Behind a translucent band in a robot's side wall sits an LED strip, 390 x 10 mm with adhesive backing. It needs something to stick to. There is one per side, so 1,200 a year.

Datum: x = 0 at the band's inner face, counted inward; z = 0 on the chassis plate; y = 0 at the middle of the strip's length. The band's centre line is at z = 52. The plate has two 4.5 mm holes at x = 27.3, y = ±15, with screw access only from underneath.

A wheel box stands on the plate from y = -36 forward, past the strip's front end. Its outer face is at x = 15.6 and its top at z = 61.2. Whatever you design has to pass between it and the band. No load but its own weight and floor shocks.

An upright web carries the strip. Its outer face is at x = 12.3, so its 1.5 mm of steel passes the wheel box with 1.8 mm to spare, and about 10 mm remain between the LEDs and the band for the light to spread.

The web is 400 mm long and ends at z = 66, with the strip stuck on at z = 52. An 11 mm lip along the top stiffens it against floor shocks; it points inward and clears the box's top by 3.3 mm.

The web's lower edge is 7 mm above the plate. Only a short foot in the middle, 50 x 24 mm, touches down, where the box leaves room. Two clinch nuts in it take M4 screws from below.

DC01 sheet, laser cut with two bend lines, suits a long thin piece with hardly any load. It is powder coated white, which throws light back to the band.

The part in CadQuery (millimetres):

```python
"""Light rail. The web's outer face is x = 0; a lip along the top and a short foot point inward."""

import cadquery as cq

LIGHT_RAIL_L = 400
LIGHT_RAIL_H = 66
LIGHT_RAIL_T = 1.5
LIGHT_RAIL_FOOT, LIGHT_RAIL_HOLE, LIGHT_RAIL_PITCH, LIGHT_RAIL_LIP = (50, 24), 15, 30, 11
CLINCH_HOLE = 5.4
SIDES = (1, -1)

bend = 2 + LIGHT_RAIL_T
rail = (
    cq.Workplane("XZ")
    .moveTo(0, 2 * bend)
    .lineTo(0, LIGHT_RAIL_H - bend)
    .tangentArcPoint((-bend, LIGHT_RAIL_H), relative=False)
    .lineTo(-LIGHT_RAIL_LIP, LIGHT_RAIL_H)
    .lineTo(-LIGHT_RAIL_LIP, LIGHT_RAIL_H - LIGHT_RAIL_T)
    .lineTo(-bend, LIGHT_RAIL_H - LIGHT_RAIL_T)
    .tangentArcPoint((-LIGHT_RAIL_T, LIGHT_RAIL_H - bend), relative=False)
    .lineTo(-LIGHT_RAIL_T, 2 * bend)
    .close()
    .extrude(LIGHT_RAIL_L / 2, both=True)
)
foot = (
    cq.Workplane("XZ")
    .moveTo(-LIGHT_RAIL_FOOT[1], 0)
    .lineTo(-bend, 0)
    .tangentArcPoint((0, bend), relative=False)
    .lineTo(0, 3 * bend)
    .lineTo(-LIGHT_RAIL_T, 3 * bend)
    .lineTo(-LIGHT_RAIL_T, bend)
    .tangentArcPoint((-bend, LIGHT_RAIL_T), relative=False)
    .lineTo(-LIGHT_RAIL_FOOT[1], LIGHT_RAIL_T)
    .close()
    .extrude(LIGHT_RAIL_FOOT[0] / 2, both=True)
)
holes = (
    cq.Workplane("XY")
    .pushPoints([(-LIGHT_RAIL_HOLE, s * LIGHT_RAIL_PITCH / 2) for s in SIDES])
    .circle(CLINCH_HOLE / 2)
    .extrude(2 * LIGHT_RAIL_T, both=True)
)

result = rail.union(foot).cut(holes)
```
